- Fixed ring that closes the gap between a sampler's deck and its swinging turret. Solvent that runs in round it must not drop on the electrics.
- Datum: turret axis at bench level; y back, mm.
- Stands on a support at height 81, with three M3 screws at radius 66, at 0°, 120° and 240°. The support's arms end at radius 71.5; its tail, 60 wide, passes out at the back under the belt, between heights 78 and 81.
- The turret turns above it from height 113.5, radius 74.7.
- The deck's opening has radius 75.8. The deck's underside is at 84.6 in the middle and falls to both sides on a 518 radius. At the back the deck rises in a hump, about 106 wide inside; its underside is at 103.6 in the middle and falls on a 288 radius.
- Under the deck the housing's side walls curve in to x = ±76.5 at y = 0, on a 127.5 radius about x = ±204.
- A belt passes out at the back, between heights 89 and 95, 33 wide.
- Below: power supply behind y = 32, main board in front of y = −44. Between them two insulated 24 V leads pass under the left side, at x = −73 to −70; they sag to height 41 at y = 0. A sensor's 5 V lead crosses there too, at heights 20 to 25.
- 600 a year; tool without side actions.

Drips will get through the seam, so I catch them instead of trying to seal it. The skirt's foot is a gutter, out to 82 mm radius, with a 2 mm floor and a rim 5.5 mm high. It passes 1 mm under the deck and falls to both sides as the deck does. At the sides it is open over 52 mm, from y = −26 to 26, so the liquid drops between supply and board. Drops at the left can land on the two 24 V leads and on the sensor's lead. They fall off where these sag, but acetone and dichloromethane attack common PVC insulation too. So I ask the wiring's designer for PTFE sleeves over the full length of all three leads, with a 0.3 mm wall: 2 mm bore for the 24 V leads, which are 1.8 mm thick, and 1.5 mm for the sensor's, which is 1.2 mm. The drops then land on PTFE, which neither solvent attacks; without the sleeves the need is missed. The gutter's open ends clear the side walls by 1.3 mm; a gutter that ran on to y = 0 would hit them.

The wall is 2.6 mm thick at the screws. Its outside leans in by 0.6°, which brings its top at 113 mm to the turret's own radius. Three tabs, 2.4 mm thick, carry the screws.

At the back wall and gutter rise in an arch over the belt, 36 mm wide at its top, which lies at 96.5 mm. The rim there reaches 102 mm, at least 1 mm under the hump, and the arch's sides clear the support's tail by 1.4 mm. The arch opens downward with sloping sides; a plain two-part mould can form it, and the gutter drains down those slopes. The skirt is moulded in polypropylene with 20% talc. ABS would suit the visible finish better, but not the gutter's work: solvents such as acetone and dichloromethane dissolve or crack it. They don't dissolve polypropylene at room temperature. The tool is cut for a shrinkage of about 1%, against 0.5% for ABS; one cut for ABS would bring the screw holes 0.33 mm too far in, and they have only 0.2 mm of play round the screws.

The model, in build123d, has the sizes of the finished part; the toolmaker adds the shrinkage:

```python
"""Skirt, of polypropylene with 20% talc: its gutter catches solvents. Sizes are those after shrinkage."""

from functools import cache
from math import cos, radians, sin, tan
from build123d import *

UP = (0, 0, 1)
HANGING = (Align.CENTER, Align.CENTER, Align.MAX)
CLEAR = {2.5: 2.9, 3: 3.4, 4: 4.5, 5: 5.5}


def polar(r, angle):
    return (r * cos(radians(angle)), r * sin(radians(angle)))


def ring_of(r, *angles):
    return [polar(r, a) for a in angles]


def at_z(spots, z):
    return [(x, y, z) for x, y in spots]


def slope(angle):
    return tan(radians(angle))


wall = 2.4
root_r = wall / 2  # the radius of inside corners between walls
chassis_t = 3.04
deck_z, deck_r = 87, 520
column_r = 75
housing_top = 78
bridge_top = housing_top + chassis_t
skirt_angles = (0, 120, 240)  # one on each arm of the support
skirt_screws = ring_of(66, *skirt_angles)
skirt_top, skirt_tab, skirt_wall, skirt_draft = 113, 12, 2.6, 0.6
gutter_r, gutter_t, gutter_h, gutter_end = 82, 2, 5.5, 26  # catches what runs in round the skirt, and sheds it at both sides, clear of supply and main board
gutter_z, gutter_arch = deck_z - wall - 1 - gutter_h, (18, 96.5, 48)  # it falls as the deck does; over the belt it arches: half width, height, slope


def seat(point, way=UP):
    """A place on a face that looks that way."""
    return Location(Plane(point, z_dir=way))


def holes(points, way, d, depth):
    with Locations(*[seat(p, way) for p in points]):
        Cylinder(d / 2, depth, align=HANGING, mode=Mode.SUBTRACT)


def outline(points, plane=Plane.XY):
    """A closed outline; a third number rounds that corner."""
    with BuildSketch(plane) as sketch:
        corners = [p[:2] for p in points]
        area = sum(a[0] * b[1] - a[1] * b[0] for a, b in zip(corners, corners[1:] + corners[:1]))
        Polygon(*(corners if area > 0 else corners[::-1]), align=None)
        for x, y, *r in points:
            if r:
                fillet(sketch.vertices().sort_by_distance((x, y, 0))[0], r[0])
    return sketch.sketch


def symmetric(half):
    """The right half of an outline, and its mirror image."""
    return half + [(-x, *rest) for x, *rest in reversed(half)]


def turned(profile, mode=Mode.ADD):
    """Revolves a profile of (radius, z) about z."""
    revolve(outline(profile, Plane.XZ), Axis.Z, mode=mode)


def across(y):
    """The x-z plane at y; it looks to the front."""
    return Plane.XZ.offset(-y)


def crown(top, r, half, lean, y, foot=0):
    """An upright section under an arc, with sides that lean in."""
    with BuildSketch(across(y)) as section:
        with Locations(Location((0, top - r), -90)):
            Circle(r)
        add(outline(symmetric([(half + (deck_z - foot) * slope(lean), foot), (half - (top + 5 - deck_z) * slope(lean), top + 5)])), mode=Mode.INTERSECT)
    return section.sketch


def creases(part):
    """The edges at which two faces meet at an angle."""
    normals = {}
    for face in part.faces():
        for edge in face.edges():
            normals.setdefault(edge, []).append(face.normal_at(edge @ 0.5))
    return ShapeList(edge for edge, n in normals.items() if n[0].get_angle(n[-1]) > 3)


def under_gutter(rise=0):
    """All that lies under the gutter, or under a level so far above it."""
    half, z, angle = gutter_arch
    reach = 2 * gutter_r
    with BuildPart() as room:
        extrude(crown(gutter_z + rise, deck_r + rise, reach, 0, reach), 2 * reach)
        x, top = half + rise * slope(angle / 2), z + rise
        extrude(outline(symmetric([(x + top / slope(angle), 0), (x, top, 2 + rise)]), across(0)), -reach)
    return room.part


def skirt_r(r, z, way=-1):
    """A radius that holds at the support's top, with its draft at z."""
    return (r + way * (z - bridge_top) * slope(skirt_draft), z)


@cache
def make_skirt():
    """The fixed ring under the turret. Its foot is a gutter, which lies under the deck's seam."""
    low, bore = gutter_z - 10, column_r - skirt_wall
    ends = (low, skirt_top)
    with BuildPart() as channel:
        turned([skirt_r(column_r, z) for z in ends] + [skirt_r(gutter_r - gutter_t, z, 1) for z in ends[::-1]])
        add(under_gutter(gutter_t), mode=Mode.SUBTRACT)
        fillet(creases(channel.part).filter_by(lambda e: e.length > gutter_r - column_r and e.center().Z < skirt_top - 1), gutter_t / 2)
    with BuildPart() as skirt:
        turned([(column_r - 1, z) for z in ends] + [skirt_r(gutter_r, z) for z in ends[::-1]])
        add(under_gutter(gutter_h), mode=Mode.INTERSECT)
        add(channel.part, mode=Mode.SUBTRACT)
        extrude(outline(symmetric([skirt_r(gutter_end, z, 1) for z in ends]), Plane.YZ), gutter_r + 1, both=True, mode=Mode.SUBTRACT)
        turned([skirt_r(column_r, z) for z in ends] + [skirt_r(bore, skirt_top, 1), (bore, bridge_top), skirt_r(bore, low)])
        add(under_gutter(), mode=Mode.SUBTRACT)
        with BuildSketch(Plane.XY.offset(bridge_top)):
            with PolarLocations(column_r - 7.5, len(skirt_angles), skirt_angles[0]):
                RectangleRounded(14, skirt_tab, 2)
        extrude(amount=wall)
        fillet(skirt.edges(Select.NEW).group_by(Axis.Z)[-1], root_r)
        holes(at_z(skirt_screws, bridge_top + wall), UP, CLEAR[3], wall)
    return skirt.part


result = make_skirt()
```
